- 171,000 a year, 342 in each plasma wafer boat.
- Supports the edge of a solar wafer, 0.18 to 0.2 mm thick, on either face of an upright electrode plate. The wafer must end up flat against the plate.
- Plate: graphite, 2.25 mm thick, with a reamed hole of 6 H7. The pin goes in from one side and must hold by itself, yet be replaceable.
- The wafer's edge rests 1.6 mm from the hole's axis.
- The next plate is 11 mm away, at the opposite polarity, with a pin facing this one. At least 5 mm must stay open between the two, so each may stand out 3 mm at most.
- Load: one wafer a side, 0.11 N each, set down by a robot.
- 480 °C in silane and ammonia plasma, then hydrofluoric acid baths. No metal.

Graphite matches the plate's expansion and stands the plasma and the acid. At this volume the pin has to come off a lathe in one chucking, so every form is round. Both ends are alike, since either face of the plate carries a wafer.

The body is 6.025 mm, ground to h6, 0.009 mm at this size, which is 0.004 to 0.025 mm tight in the hole at the limits. Small leads of 0.15 mm start it. No shoulder stops it, so it is pressed in on a stepped anvil that centres it in the plate. The heads are 4.8 mm, so they pass through the hole.

Each neck is 3.2 mm in diameter, to put the wafer's edge 1.6 mm from the axis, and 0.5 mm wide, the width of one grooving blade. It starts 0.15 mm below the plate's face. That leaves a 0.35 mm seat for a 0.2 mm wafer and keeps the body's edge out of its way. Beyond the neck, a cone at 30° to the axis slides the wafer toward the plate.

At 6.5 mm long the pin stands out 2.125 mm a side, leaving 6.75 mm between facing heads.

CAD program (CadQuery, mm):

```python
"""Wafer pin. A body that is pressed into the plate, and on each side a neck for the wafer's edge and a coned head."""

from math import radians, tan
import cadquery as cq

PLATE_T = 2.25
PIN_HOLE, PIN_TIGHT, PIN_L, PIN_LEAD = 6, 0.025, 6.5, 0.15  # a seat ground to h6 in a hole reamed to H7, tight at both limits
NECK_D, NECK_W, SEAT, HEAD_D, HEAD_ANGLE = 3.2, 0.5, 0.35, 4.8, 30
PIN_D = PIN_HOLE + PIN_TIGHT
PIN_BODY = PLATE_T - 2 * (NECK_W - SEAT)
CONE_L = (HEAD_D - NECK_D) / 2 / tan(radians(HEAD_ANGLE))

body, neck = PIN_BODY / 2, PIN_BODY / 2 + NECK_W
result = (
    cq.Workplane("XZ")
    .polyline([(0, 0), (PIN_D / 2, 0), (PIN_D / 2, body - PIN_LEAD), (PIN_D / 2 - PIN_LEAD, body), (NECK_D / 2, body),
               (NECK_D / 2, neck), (HEAD_D / 2, neck + CONE_L), (HEAD_D / 2, PIN_L / 2), (0, PIN_L / 2)])
    .close()
    .revolve(360, (0, 0, 0), (0, 1, 0))
    .mirror("XY", union=True)
)
```
